Design one display sample with an awkward top: a peak, different on its two sides, of the kind that a flat suction plate could never seal on. It stands still in a row of samples under a dummy gripper and carries no load.

It sits on a rail 36 mm wide. From the middle of its standing face, measured along the rail's width, two 3 mm pegs stand at -10 and +10 and reach 3 mm up into it. Neighbouring samples are centred 32 mm in front and behind, each 12 thick; keep 15 mm free on both sides. The gripper's underside is 91 mm above the rail, and 60 mm of open view should remain.

The finish should be colourless and matt, and the pegs hidden. Spectators sit in front of it.

Spectators read the shape from the front, so I put all of it in one profile and keep the thickness constant at 12 mm. Clear acrylic sheet, laser-cut and then blasted matt, gives the outline in one cut and hides the pegs.

The peak is 19.5 high and stands left of the middle. To its left the top steps down to a shoulder between 15 and 13 mm. To its right it falls to a valley of 10 and rises again to about 13. No two stretches match, so a flat plate would touch only the peak. R3 softens the peak's corners.

The ends follow a circle of 18.3 radius, and the standing flat is 30 wide. The valley lies almost above one peg hole; that hole is 3.5 deep, so about 6.5 mm of material remains between them.

The part in CadQuery (millimetres):

```python
"""Peaked workpiece."""

import cadquery as cq

PIN_HOLE_D = 3.2
SAMPLE_T = 12
SAMPLE_R, SAMPLE_AXIS = 18.3, 10.5  # the circle that forms both ends
PEAK_LINE = [(-19, 13), (-11, 15), (-5.5, 19.5), (-1, 19.5), (9, 10), (14, 13), (19, 13.5)]
PEAK_R = 3
PEG_PITCH = 20
PEG_DEPTH = 3.5
PEG_HOLES = [(side * PEG_PITCH / 2, 0) for side in (-1, 1)]


def sample_blank():
    """The blank that the top line is cut from: a round disc."""
    return (
        cq.Workplane("XY")
        .center(0, SAMPLE_AXIS)
        .circle(SAMPLE_R)
        .extrude(SAMPLE_T / 2, both=True)
    )


def sample(profile):
    """A workpiece lying flat about z = 0, with two peg holes in the edge that it stands on."""
    return (
        profile.intersect(sample_blank())
        .copyWorkplane(cq.Workplane("XZ"))
        .pushPoints(PEG_HOLES)
        .hole(PIN_HOLE_D, PEG_DEPTH)
    )


profile = (
    cq.Workplane("XY")
    .polyline([(PEAK_LINE[0][0], 0), *PEAK_LINE, (PEAK_LINE[-1][0], 0)])
    .close()
    .extrude(SAMPLE_T / 2, both=True)
    .edges("|Z")
    .edges(">Y")
    .fillet(PEAK_R)
)

result = sample(profile)
```
